Between a welding robot's shoulder and elbow, 785 mm apart on parallel axes, this link carries everything further out. At the shoulder it sits on a 180 mm reducer output with nine M12 on a 150 mm circle, at the elbow on a 128 mm one with nine M10 on a 108 mm circle. Both seats face the same way, the elbow's 10 mm further forward, and each leaves three gaps between its screws. The reducers' fixed cases, 212 and 158 mm across, begin 4.6 mm in front of the seats and widen to flanges of 250 and 190 mm at 32 and 23 mm, and the link must turn clear of them. Peak torques are 3,900 and 1,350 N·m, and sag at the torch matters more than weight. A 20 mm cable harness enters on the shoulder axis from the side away from the reducers, runs along inside and leaves on the elbow axis the same way, through round covers 76 mm behind each seat. A 14 mm welding lead and users' equipment are fixed outside, and 6 mm pins zero both joints. Old grease leaves each reducer through an M6 hole in the middle of its seat, shut by a screw, and an earth wire ends on an M5 screw inside the shoulder end. 1,000 a year, among spatter.

Stiffness and a protected harness both point to a closed hollow beam. In ductile iron it bends 2.4 times less than the same section in aluminium. It is sand cast round one core, with 8 mm walls and draft from a parting along the beam.

The slimmest place is about 134 × 95 mm. Taken as a plain box, it sees 32 MPa under the full 3,900 N·m. Toward each end the beam deepens into a round hub, 280 and 192 mm across.

The carrier screws go in from behind through mouths of 184 and 138 mm, which pass the screw heads and later serve the harness. Their floors are 20 mm thick under the screws and about 12 mm elsewhere. One gap between the screws at each end faces the beam, so the harness turns in there. Both carrier seats are milled in one set-up, which keeps the axes parallel. Bosses take the lead's clips, extra equipment and 6 mm zeroing pins.

CAD program (build123d, mm):

```python
"""Lower arm, upright. The origin is on the shoulder's axis, 160 in front of its seat; z runs up to the elbow, and +y is the way both seats face."""

import functools
import math
from bisect import bisect
from collections import namedtuple
from itertools import accumulate
from build123d import *

LOWER_ARM = 785
PITCH = {3: 0.5, 4: 0.7, 5: 0.8, 6: 1, 8: 1.25, 10: 1.5, 12: 1.75, 16: 2}  # ISO 261
CLEARANCE = {3: 3.4, 4: 4.5, 5: 5.5, 6: 6.6, 8: 9, 10: 11, 12: 13.5}  # ISO 273 medium
STOCK = 3  # left on a casting where it is machined
LARGEST_POINTED = 25
LEAD_IN = 0.6
DRILL_POINT = 140
Bolts = namedtuple("Bolts", "plane points size length grip")
Holes = namedtuple("Holes", "plane points d depth tap through ream", defaults=(False, True, False))
Seat = namedtuple("Seat", "plane d height cored mouth", defaults=(STOCK, 0, 0))
BackFace = namedtuple("BackFace", "plane d cored height", defaults=(STOCK,))
Pad = namedtuple("Pad", "plane length width height radius", defaults=(STOCK, 0))
Slot = namedtuple("Slot", "plane length width depth")
Clip = namedtuple("Clip", "plane d screw_length", defaults=(10,))


def across(y, x=0, z=0, way=1):
    """A plane square to y, looking left or right."""
    return Plane((x, y, z), x_dir=(1, 0, 0), z_dir=(0, way, 0))


def moved(plane, x=0, y=0, z=0, turn=0):
    return Plane(plane.location * Pos(x, y, z) * Rot(0, 0, turn))


def flipped(plane, z=0):
    return Plane(plane.location * Pos(0, 0, z) * Rot(180, 0, 0))


def polar(r, angle):
    return r * math.cos(math.radians(angle)), r * math.sin(math.radians(angle))


def circle_of(d, count, first=0):
    return [polar(d / 2, first + 360 * k / count) for k in range(count)]


def outline(points):
    """A polygon; a third number rounds that corner."""
    with BuildSketch() as sketch:
        Polygon(*[p[:2] for p in points], align=None)
        for x, y, radius in (p for p in points if len(p) == 3):
            fillet(sketch.vertices().sort_by_distance((x, y, 0))[0], radius)
    return sketch.sketch


def oblong(x0, x1, y0, y1, radius=0):
    return outline([(x, y, radius) if radius else (x, y) for x, y in ((x0, y0), (x1, y0), (x1, y1), (x0, y1))])


def circles(d, points=((0, 0),)):
    with BuildSketch() as sketch:
        with Locations(*points):
            Circle(d / 2)
    return sketch.sketch


def slot(length, width):
    with BuildSketch() as sketch:
        SlotOverall(length, width)
    return sketch.sketch


CUT = Mode.SUBTRACT


def slab(sketch, z0, z1, plane=Plane.XY, mode=Mode.ADD, edge=0):
    """Extrudes a sketch between two heights over a plane; edge rounds both rims."""
    with BuildPart() as piece:
        extrude(plane.offset(z0) * sketch, amount=z1 - z0, dir=plane.z_dir)
        if edge:
            rims = piece.edges().group_by(Axis(plane.origin, plane.z_dir))
            fillet(rims[0] + rims[-1], edge)
    add(piece.part, mode=mode)


def disc(d, z0, z1, plane=Plane.XY, mode=Mode.ADD, at=((0, 0),)):
    slab(circles(d, at), z0, z1, plane, mode)


def turned(profile, plane=Plane.XY, mode=Mode.ADD, at=((0, 0),)):
    """Revolves a profile of (diameter, height) points about a plane's normal."""
    with BuildPart() as piece:
        revolve(Plane.XZ * outline([(d / 2, *rest) for d, *rest in profile]), axis=Axis.Z)
    add([plane.location * Pos(x, y) * piece.part for x, y in at], mode=mode)


def blend(radius):
    """Fillets the seam that the last feature made."""
    fillet(edges(Select.NEW), radius)


def clear(bolts, depth=None):
    return Holes(bolts.plane, bolts.points, CLEARANCE[bolts.size], depth or bolts.grip)


def tapped(bolts, through=0):
    """The threads for bolts: blind, or through a wall of that thickness."""
    depth = through or math.ceil(bolts.length - bolts.grip + 1.5 * PITCH[bolts.size])
    return Holes(bolts.plane.offset(-bolts.grip), bolts.points, bolts.size, depth, True, bool(through))


def on(plane, feature):
    """A feature of a unit, seen from the link on which the unit sits at plane."""
    return feature._replace(plane=Plane(plane.location * feature.plane.location))


def drill_depth(holes):
    return holes.depth + 2 * PITCH[holes.d] if holes.tap else holes.depth


def machine(*cuts):
    """Cuts seats, facings, slots and holes."""
    for cut in cuts:
        if isinstance(cut, Pad):
            slab(oblong(-cut.length / 2, cut.length / 2, -cut.width / 2, cut.width / 2, cut.radius), 0, cut.height, cut.plane, CUT)
        elif isinstance(cut, Seat) and cut.mouth:
            turned([(0, 0), (cut.d, 0), (cut.d, cut.mouth - LEAD_IN), (cut.d + 2 * LEAD_IN, cut.mouth), (0, cut.mouth)], cut.plane, CUT)
        elif isinstance(cut, Seat):
            disc(cut.d, 0, cut.height, cut.plane, CUT)
        elif isinstance(cut, Slot):
            slab(slot(cut.length, cut.width), -cut.depth, 0, cut.plane, CUT)
            extrude(cut.plane * slot(cut.length + 2 * LEAD_IN, cut.width + 2 * LEAD_IN), amount=-LEAD_IN, taper=45, mode=CUT)
        elif isinstance(cut, BackFace):
            disc(cut.d, -cut.height, 0, cut.plane, CUT)
        elif cut.through or cut.d > LARGEST_POINTED:
            disc(cut.d, -cut.depth, 0, cut.plane, CUT, cut.points)
        else:
            core, deep = cut.d - PITCH[cut.d] if cut.tap else cut.d, drill_depth(cut)
            thread = [(cut.d, -cut.depth), (core, -cut.depth)] if cut.tap else []
            turned([(0, 0), (cut.d, 0), *thread, (core, -deep), (0, -deep - core / 2 / math.tan(math.radians(DRILL_POINT / 2)))], cut.plane, CUT, cut.points)


def clip_bolt(clip):
    return Bolts(clip.plane.offset(2), [(0, 0)], 6, clip.screw_length, 2)


def earth_bolt(plane):
    """The screw of a ring terminal, on a bare machined face."""
    return Bolts(plane.offset(1), [(0, 0)], 5, 8, 1)


def stud_hole(plane, size, depth, through=False):
    return Holes(plane, [(0, 0)], size, depth, True, through)


def pin_hole(plane, d, depth, through=False):
    return Holes(plane, [(0, 0)], d, depth, False, through, True)


def zero_hole(plane, depth, through=False):
    """A main axis stands at zero when a 6 mm gauge pin passes through one link into the next."""
    return pin_hole(plane, 6, depth, through)


def section(x, y0, y1, z0, z1, n, mid, slope):
    """The outline across X at x: y0 to y1 wide at height mid, z0 to z1 high. n: 2 is an ellipse, 6 nearly square. Both halves lean in from mid by slope, the draft."""
    y, half, curves = (y0 + y1) / 2, (y1 - y0) / 2, []
    for high in (z1 - mid, z0 - mid):
        lean = slope * abs(high)
        turns = [k * math.pi / 400 for k in range(401)]
        rise = [abs(math.sin(t)) ** (2 / n) if 0 < k < 400 else 0 for k, t in enumerate(turns)]
        fine = [Vector(x, y + (half - lean * r) * math.copysign(abs(math.cos(t)) ** (2 / n), math.cos(t)), mid + high * r) for t, r in zip(turns, rise)]
        run = [0, *accumulate((b - a).length for a, b in zip(fine, fine[1:]))]
        spots = [(bisect(run, s := run[-1] * k / 12) - 1, s) for k in range(1, 12)]
        points = [fine[0], *(fine[i] + (fine[i + 1] - fine[i]) * ((s - run[i]) / (run[i + 1] - run[i])) for i, s in spots), fine[-1]]
        ways = [Vector(0, -lean, way * high).normalized() * (run[-1] / 12) for way in (1, -1)]
        curves.append(Edge.make_spline(points, ways, parameters=list(range(13)), scale=False))
    return Wire(curves)


def even(rows, count=12):
    """Rows at even steps, on curves that pass through the given ones and never overshoot them."""
    steps = [math.hypot(b[0] - a[0], max(abs(v - u) for u, v in zip(a[1:5], b[1:5]))) for a, b in zip(rows, rows[1:])]
    rates = [[(v - u) / h for u, v in zip(a, b)] for a, b, h in zip(rows, rows[1:], steps)]
    slopes = [rates[0], *([2 * p * q / (p + q) if p * q > 0 else 0 for p, q in zip(a, b)] for a, b in zip(rates, rates[1:])), rates[-1]]
    out = []
    for i in range(count):
        s, k = i * sum(steps) / (count - 1), 0
        while k < len(steps) - 1 and s > steps[k]:
            s, k = s - steps[k], k + 1
        t, h = s / steps[k], steps[k]
        out.append([(1 + 2 * t) * (1 - t) ** 2 * a + t * (1 - t) ** 2 * h * p + t * t * (3 - 2 * t) * b + t * t * (t - 1) * h * q
                    for a, b, p, q in zip(rows[k], rows[k + 1], slopes[k], slopes[k + 1])])
    return out


def body(rows, wall=0, at=Plane.XY, draft=2):
    """A smooth solid along X through rows (x, y0, y1, z0, z1, n, mid); with wall, the room inside it."""
    rows = [(x, y0 + wall, y1 - wall, z0 + wall, z1 - wall, n, mid) for x, y0, y1, z0, z1, n, mid in rows]
    return Solid.make_loft([at * section(*row, math.tan(math.radians(draft))) for row in even(rows)])


UPRIGHT = Plane((0, 0, 0), x_dir=(0, 0, 1), z_dir=(0, 1, 0))  # rows read (z, x0, x1, y0, y1, n, mid)
Cyclo = namedtuple("Cyclo", "flange bolt_circle screw body carrier length cheek bearing bore pin_circle pins pin_d throw window module sun planet out_circle out_screw seat")
TURN_CYCLO = Cyclo(flange=254, bolt_circle=236, screw=10, body=216, carrier=180, length=72, cheek=28, bearing=(13, 16), bore=66, pin_circle=190, pins=52, pin_d=6,
                   throw=1.2, window=36, module=1.5, sun=48, planet=33, out_circle=150, out_screw=12, seat=52)
SHOULDER_CYCLO = TURN_CYCLO._replace(flange=250, bolt_circle=232, body=212, bearing=(11, 16), bore=32, pins=40, pin_d=8, throw=1.5, window=38, module=1.75, sun=17, planet=43)
ELBOW_CYCLO = Cyclo(flange=190, bolt_circle=175, screw=8, body=158, carrier=128, length=60, cheek=24, bearing=(11, 12), bore=24, pin_circle=140, pins=40, pin_d=6,
                    throw=1.1, window=27, module=1.25, sun=17, planet=43, out_circle=108, out_screw=10, seat=43)


def carrier_bolts(c, grip=20):
    return Bolts(flipped(Plane.XY, -grip), [polar(c.out_circle / 2, post + step) for post in (60, 180, 300) for step in (-22, 0, 22)], c.out_screw, 35, grip)


SHOULDER_FACE_Y = -160
SHOULDER_ZERO = (8, 173)  # from the shoulder's axis, along x and z
ARM_PARTING, ARM_INNER, ARM_WALL = -180, -125, 8
BEAM = [(60, -108, 100, -226, ARM_INNER, 6, ARM_PARTING), (150, -90, 92, -226, ARM_INNER, 6, ARM_PARTING), (250, -70, 90, -224, ARM_INNER, 6, ARM_PARTING),
        (400, -52, 90, -222, ARM_INNER, 6, ARM_PARTING), (520, -44, 90, -220, ARM_INNER, 6, ARM_PARTING), (630, -46, 90, -218, ARM_INNER, 6, ARM_PARTING),
        (760, -72, 86, -216, ARM_INNER, 6, ARM_PARTING)]
ELBOW_FACE_Y = -150
SHOULDER_OUTPUT = moved(across(SHOULDER_FACE_Y), turn=-90)
ELBOW_OUTPUT = moved(across(ELBOW_FACE_Y, 0, LOWER_ARM), turn=90)
Hub = namedtuple("Hub", "output cyclo d mouth depth")  # mouth: the opening under the cover; depth: from the carrier to the cover
SHOULDER_HUB, ELBOW_HUB = Hub(SHOULDER_OUTPUT, SHOULDER_CYCLO, 280, 184, 76), Hub(ELBOW_OUTPUT, ELBOW_CYCLO, 192, 138, 76)
HUB_COVER = 2.5
ARM_BOSSES = [(x, z) for z, xs in ((235, (-40, 68)), (530, (-18, 68))) for x in xs]  # tapped for the user's equipment
ARM_CLIPS = [Clip(across(-230, 50, z, -1), 14) for z in (210, 600)]
ELBOW_ZERO = (0, -114)  # from the elbow's axis, along x and z
ELBOW_ZERO_BOSS = across(ARM_INNER + 10, ELBOW_ZERO[0], LOWER_ARM + ELBOW_ZERO[1])
SHOULDER_ZERO_PAD = across(ARM_INNER + 10, 12, 188)
ARM_DRAINS = [flipped(hub.output, -10) for hub in (SHOULDER_HUB, ELBOW_HUB)]


def cover_face(hub):
    return flipped(hub.output, -hub.depth)


def cover_bolts(hub):
    return Bolts(Plane.XY.offset(HUB_COVER), circle_of(hub.mouth + 16, 4, 45), 5, 12, HUB_COVER)


ARM_EARTH = earth_bolt(moved(flipped(SHOULDER_OUTPUT, -carrier_bolts(SHOULDER_CYCLO).grip), *polar(SHOULDER_CYCLO.out_circle / 2, 120)))
ARM_CUTS = [*[cut for hub in (SHOULDER_HUB, ELBOW_HUB) for cut in (
                Seat(hub.output.offset(4), hub.cyclo.carrier + 26, cored=hub.cyclo.carrier - 6),
                Seat(hub.output, hub.cyclo.carrier, 4, 0, 4),
                Seat(cover_face(hub), hub.mouth + 44, cored=hub.mouth),
                Seat(flipped(hub.output, -carrier_bolts(hub.cyclo).grip), hub.mouth - 6, cored=hub.cyclo.out_circle - 36),
                on(hub.output, clear(carrier_bolts(hub.cyclo))),
                on(cover_face(hub), tapped(cover_bolts(hub), 18)))], tapped(ARM_EARTH),
            *[cut for drain in ARM_DRAINS for cut in (Seat(drain, 16, 2), stud_hole(drain, 6, 10 + STOCK, True))],
            zero_hole(across(ARM_INNER + 10, *SHOULDER_ZERO), 10), zero_hole(ELBOW_ZERO_BOSS, 10)]
ARM_HOLES = [Holes(across(ARM_INNER + 3), [(x, -z) for x, z in ARM_BOSSES], 8, 8, True, False), *[tapped(clip_bolt(c), 24) for c in ARM_CLIPS]]


@functools.cache
def arm_pattern():
    """The lower arm's outside, drafted from its parting."""
    with BuildPart() as arm:
        add(body(BEAM, at=UPRIGHT))
        parting = ARM_PARTING - SHOULDER_FACE_Y
        turned([(0, -70), (SHOULDER_HUB.d - 4, -70, 22), (SHOULDER_HUB.d, parting - 2), (SHOULDER_HUB.d, parting + 2), (SHOULDER_HUB.d - 4, 48, 4), (0, 48)], SHOULDER_OUTPUT)
        blend(8)
        turned([(0, -70), (ELBOW_HUB.d - 3, -70, 8), (ELBOW_HUB.d, ARM_PARTING - ELBOW_FACE_Y), (ELBOW_HUB.d - 3, 3), (0, 3)], ELBOW_OUTPUT)
        for hub in (SHOULDER_HUB, ELBOW_HUB):
            c = hub.cyclo
            turned([(0, -hub.depth - STOCK), (hub.mouth + 32, -hub.depth - STOCK), (hub.mouth + 36, -66), (0, -66)], hub.output)
            turned([(0, STOCK), (c.carrier - 7, STOCK), (c.carrier - 6, 4 + STOCK), (c.carrier + 18, 4 + STOCK), (c.carrier + 22, 1), (c.flange + 6, 1, 6), (c.flange + 10, 50), (0, 50)], hub.output, CUT)
        turned([(0, -14), (26, -14), (20, 0), (0, 0)], across(ARM_INNER + 3), at=[(x, -z) for x, z in ARM_BOSSES])
        blend(2)
        turned([(0, -14), (22, -14), (18, 0), (0, 0)], ELBOW_ZERO_BOSS)
        for clip in ARM_CLIPS:
            turned([(0, -16), (30, -16), (24, 0), (0, 0)], clip.plane)
        with BuildSketch(SHOULDER_ZERO_PAD.offset(-14)):
            RectangleRounded(44, 56, 8)
        extrude(amount=14, taper=10)
    return arm.part


@functools.cache
def arm_core():
    with BuildPart() as core:
        add(body(BEAM, ARM_WALL, at=UPRIGHT))
        disc(24, -16, 0, across(ARM_INNER + 3), CUT, [(x, -z) for x, z in ARM_BOSSES])
        for hub in (SHOULDER_HUB, ELBOW_HUB):
            c, floor = hub.cyclo, -carrier_bolts(hub.cyclo).grip - STOCK
            turned([(0, -hub.depth - STOCK), (hub.mouth, -hub.depth - STOCK), (hub.mouth, 14 - hub.depth), (hub.d - 24, 14 - hub.depth, 14), (hub.d - 24, -8), (0, -8)], hub.output)
            turned([(0, -12), (c.out_circle - 40, -12, 4), (c.out_circle - 26, floor), (c.out_circle + 22, floor), (c.out_circle + 28, -12, 4), (c.flange + 26, -12, 12), (c.flange + 28, 60), (0, 60)], hub.output, CUT)
    return core.part


with BuildPart() as arm:
    add(arm_pattern())
    add(arm_core(), mode=CUT)
    machine(*ARM_CUTS, *ARM_HOLES)

result = arm.part
```
